This is the bed of a cross slide, itself bolted on a moving carriage; 100 a year. Origin: the ball screw's axis at mid-stroke, x toward the driven end, y away from the work, z up.

- Below: carriage face at z -47, from x -88 to 88 and y -66 to 95.
- Rails: 20 mm wide, 340 mm long, at y ±80, seats at z 4, six M5 at 60 mm pitch.
- Screw bearings, feet at z -32: one 110 mm wide, M10 at x 163.5, y ±43; one 70 mm wide, M8 at x -182, y ±25.
- End stops: M8 at x ±108, y 34.
- Covers slide on walls at z 56, 250 mm apart outside; lids begin at x ±142, are 3 mm thick and take M3 screws at x ±158 and ±168, y ±119.5.
- A belt runs toward +y beyond x 175. Its 2 mm sheet cover is screwed on from below, with M5 at x -190, -50, 50 and 150, y 110.
- Two 4 mm oil lines pass in from the +y side, and one of them leaves downward at x -48, y 48.

The drive can push 8 kN along x. Tools lift with 1 kN, up to 388 mm toward -y. Oil and chips surround it.

Two rail ledges, a deep channel for the screw and walls for the covers make a tray that would waste much metal if cut from solid. At 100 a year I cast it in iron: 395 x 250 x 103 mm, with side walls 12 mm thick at the root and 1.5° of draft inside. The driven end is open, so the bearing and belt drive go in freely.

The mill then cuts only what mates and the four outer sides. These are drawn plumb, so the pattern needs draft and 3 mm of stock there to leave the sand. One cut, 180.1 mm wide and 3 mm below the ledges, makes both rail seats and leaves a shoulder along each rail's outer side. The channel's floor comes down to z -32 and is 15 mm thick.

Six M10 screws, sunk into that floor, hold the saddle on the carriage. At about 25 kN each and a friction of 0.15 they resist 22 kN of sliding, against the drive's 8 kN. Two 8 mm pin holes locate it. An 8.5 mm hole through the side and another through the floor pass the oil lines. It is painted, with the seats masked.

CAD program (build123d, mm):

```python
"""Saddle."""

import math
from collections import namedtuple
from itertools import product as combinations
from build123d import *

CUT = Mode.SUBTRACT
UP, DOWN, PLUS_X, MINUS_X, PLUS_Y, MINUS_Y = (0, 0, 1), (0, 0, -1), (1, 0, 0), (-1, 0, 0), (0, 1, 0), (0, -1, 0)


def grid(xs, ys, zs):
    """Every point with one of these x, y and z."""
    return list(combinations(*[v if isinstance(v, (tuple, list)) else (v,) for v in (xs, ys, zs)]))


def both(*values):
    return [sign * v for v in values for sign in (-1, 1)]


def level(points, z):
    return [(x, y, z) for x, y, _ in points]


def frame(origin, z_dir=UP, x_dir=None):
    return Location(Plane(origin, x_dir=x_dir, z_dir=z_dir))


def seen(points, source, target=Location()):
    """Points of the frame source, in the coordinates of the frame target."""
    return [tuple(round(v, 4) for v in (target.inverse() * source * Pos(p)).position) for p in points]


PITCH = {2: 0.4, 3: 0.5, 4: 0.7, 5: 0.8, 6: 1, 8: 1.25, 10: 1.5, 12: 1.75, 20: 2.5}
CLEAR = {3: 3.4, 4: 4.5, 5: 5.5, 6: 6.6, 8: 9, 10: 11, 12: 13.5}
SINK = {4: 8, 5: 10, 6: 11, 8: 15, 10: 18, 12: 20}
DOWEL = 8
EDGE_BREAK = 0.3
RAIL_L = 340
RAIL_W = 20
RAIL_PITCH = 60
RAIL_SEAT = 4
RAIL_SHOULDER = 3
RAIL_HOLES = [RAIL_PITCH * (k - 2.5) for k in range(6)]
BLOCK_H = 30
BLOCK_HOLES = (36, 32)
DECK, FLOOR = RAIL_SEAT + BLOCK_H, -32  # a carriage's underside; the seat of the bearing blocks
SCREW_L = 310
NUT_HOUSING = (40, 71, -24)  # length, width, underside
FIXED_W = 110
FIXED_SCREWS = grid(27.5, both(43), 6)
FLOAT_BLOCK = (-18, 2)
FLOAT_SCREWS = grid(-8, both(25), 8)
STOP_D = 16
STOP_Y = 34
Slide = namedtuple("Slide", "at travel shoulder gauge blocks rail_x motor block_seat")
SLIDES = {
    "Y": Slide(frame((697, 0, 644), UP, PLUS_X), (-70, 70), 190, 80, 60, 0, MINUS_Y, DECK + 11),
    "X": Slide(frame((660, 0, 782), UP, MINUS_Y), (-80, 80), 136, 80, 41, 0, PLUS_Y, DECK + 11),
    "Z": Slide(frame((537, 0, 1043), MINUS_X, UP), (-50, 70), 139, 58, 41, -20, DOWN, DECK + 5),
}
WALL_TOP, TRAY_WALL, CHANNEL_W, CAST_STOCK = 56, 12, 124, 3
LID_T = 3
Tray = namedtuple("Tray", "x half base neck pad pad_top lid_from lid_screws mid top")
TRAYS = {
    "Y": Tray((-229, 229), 136, -45, 103, (-103, 58), 91, 175, (213, 223), 235, 194),
    "X": Tray((-220, 175), 125, -47, 60, (-60, 60), 66, 142, (158, 168), 190, 151),
}
SADDLE_CHAMFER = 10
SADDLE_SCREWS = grid(both(76), (-23, 45), FLOOR - 4) + grid(both(44), -46, FLOOR - 4)
SADDLE_DOWELS = grid(0, (-40, 45), TRAYS["X"].base)
OIL_HOLE_Y, OIL_HOLE_X = (-48, 48, FLOOR), (-60, TRAYS["X"].half, -17)  # the oil lines' ways in the saddle
SHEET = 2
SADDLE_Z = 735
X_FLOOR_SCREWS = grid(770, (-150, -50, 50, 190), SADDLE_Z - SHEET)
HANG = (Align.CENTER, Align.CENTER, Align.MAX)


def block(x, y, z, mode=Mode.ADD):
    """A box between the two values of each of x, y and z."""
    with Locations((min(x), min(y), min(z))):
        Box(abs(x[1] - x[0]), abs(y[1] - y[0]), abs(z[1] - z[0]), align=Align.MIN, mode=mode)


def outline(points, radius=0, corners=None):
    """A polygon, with all its corners rounded, or those of the given numbers."""
    with BuildSketch() as sketch:
        Polygon(*points, align=None)
        if radius:
            spots = [Vector(points[k]) for k in corners or range(len(points))]
            fillet([v for v in sketch.vertices() if any((Vector(v) - p).length < 1e-6 for p in spots)], radius)
    return sketch.sketch


def oblong(x, y, radius=0):
    return outline([(x[0], y[0]), (x[1], y[0]), (x[1], y[1]), (x[0], y[1])], radius)


def slab(sketch, axis, a, b, mode=Mode.ADD):
    """Extrudes a sketch along an axis from a to b; it is drawn in the two other axes, in their order."""
    plane, way = {"X": (Plane.YZ.offset(a), PLUS_X), "Y": (Plane.XZ.offset(-a), PLUS_Y), "Z": (Plane.XY.offset(a), UP)}[axis]
    extrude(plane * sketch, amount=abs(b - a), dir=Vector(way) * math.copysign(1, b - a), mode=mode)


def at(points, way):
    return Locations(*[Plane(p, z_dir=way) for p in points])


def drill(points, way, d, depth, rise=0):
    """Holes from points on a face that looks along way; rise clears what stands over them."""
    with at(points, way), Locations((0, 0, rise)):
        Cylinder(d / 2, depth + rise, align=HANG, mode=CUT)


def tap(points, way, m, depth):
    """Blind threads, drilled three pitches deeper."""
    drill(points, way, m, depth)
    drill(points, way, round(m - PITCH[m] + 0.01, 1), depth + 3 * PITCH[m])


def counterbore(seats, way, m, depth, rise, d=None):
    """Screw holes from the seats of the heads."""
    drill(seats, way, CLEAR[m], depth)
    drill(seats, way, d or SINK[m], 0, rise)


def sand_pocket(x, y, floor, top, draft=1.5, corner=10, root=4):
    """A pocket as the sand leaves it: x and y at its floor, drafted and rounded."""
    grow = (top - floor) * math.tan(math.radians(draft))
    with BuildPart() as pocket:
        mouth = oblong((x[0] - grow, x[1] + grow), (y[0] - grow, y[1] + grow), corner + grow)
        extrude(Plane.XY.offset(top) * mouth, amount=-(top - floor), taper=draft)
        fillet(pocket.edges().group_by(Axis.Z)[0], root)
    return pocket.part


def bolt_holes(name, drop=0):
    """The screw places of a slide, in its frame: rails, guide blocks, fixed and floating bearing block, and stops."""
    s = SLIDES[name]
    rails = grid([s.rail_x + x for x in RAIL_HOLES], both(s.gauge), RAIL_SEAT)
    blocks = [(x + dx, y + dy, s.block_seat) for x, y, _ in grid(both(s.blocks), both(s.gauge), 0) for dx, dy, _ in grid(both(BLOCK_HOLES[0] / 2), both(BLOCK_HOLES[1] / 2), 0)]
    fixed, floating = seen(FIXED_SCREWS, Pos(s.shoulder, 0, 0)), seen(FLOAT_SCREWS, Pos(s.shoulder - SCREW_L, 0, 0))
    reach = (NUT_HOUSING[0] + STOP_D) / 2
    return rails, blocks, fixed, floating, grid((s.travel[0] - drop - reach, s.travel[1] - drop + reach), STOP_Y, FLOOR)


def slide_points(points, name, source=Location()):
    return seen(points, source, SLIDES[name].at)


def tray_pockets(name, top):
    """The cast room of a bed or saddle, open at the driven end"""
    t = TRAYS[name]
    x, ledge = (t.x[0] + TRAY_WALL + 2, t.x[1] + 40), RAIL_SEAT + RAIL_SHOULDER
    return [sand_pocket(x, both(t.half - TRAY_WALL), ledge, top), sand_pocket((x[0] + 5, x[1]), both(CHANNEL_W / 2), FLOOR + CAST_STOCK, ledge + 1)]


def tray_seats(name):
    """Outlines of the milled floor and of the two rail seats"""
    s, t = SLIDES[name], TRAYS[name]
    floor = oblong((s.shoulder - SCREW_L + FLOAT_BLOCK[0] - 4, t.x[1] + 20), both(FIXED_W / 2 + 1), 10)
    return floor, oblong(both(RAIL_L / 2 + 20), both(s.gauge + RAIL_W / 2 + 0.05), 10)


def lid_screws(name, end):
    t = TRAYS[name]
    return grid([end * x for x in t.lid_screws], both(t.half - 5.5), WALL_TOP)


def tray(name):
    t, (floor, seats), (rails, _, fixed, floating, stops) = TRAYS[name], tray_seats(name), bolt_holes(name)
    with BuildPart() as casting:
        block(t.x, both(t.half), (t.base, WALL_TOP))
        chamfer(casting.edges().filter_by(Axis.Z), EDGE_BREAK)
        add(tray_pockets(name, WALL_TOP + 10), mode=CUT)
        slab(floor, "Z", FLOOR, RAIL_SEAT, CUT)
        slab(seats, "Z", RAIL_SEAT, WALL_TOP, CUT)
        for end in (-1, 1):
            block((end * t.lid_from, end * 300), both(t.half), (WALL_TOP - LID_T, WALL_TOP), CUT)
            tap(level(lid_screws(name, end), WALL_TOP - LID_T), UP, 3, 7)
        tap(rails, UP, 5, 13)
        drill(level(fixed, FLOOR), UP, 10, FLOOR - t.base)
        drill(level(floating + stops, FLOOR), UP, 8, FLOOR - t.base)
    return casting.part


t = TRAYS["X"]
with BuildPart() as saddle:
    add(tray("X"))
    slab(outline([(t.x[0], -t.half), (t.x[0] + SADDLE_CHAMFER, -t.half), (t.x[0], SADDLE_CHAMFER - t.half)]), "Z", t.base, WALL_TOP, CUT)
    counterbore(SADDLE_SCREWS, UP, 10, 11, 5)
    drill(SADDLE_DOWELS, DOWN, DOWEL, FLOOR - t.base)
    tap(level(slide_points(X_FLOOR_SCREWS, "X"), t.base), DOWN, 5, 11)
    drill([OIL_HOLE_Y], UP, 8.5, FLOOR - t.base)
    drill([OIL_HOLE_X], PLUS_Y, 8.5, t.half - CHANNEL_W / 2 + 2)

result = saddle.part
```
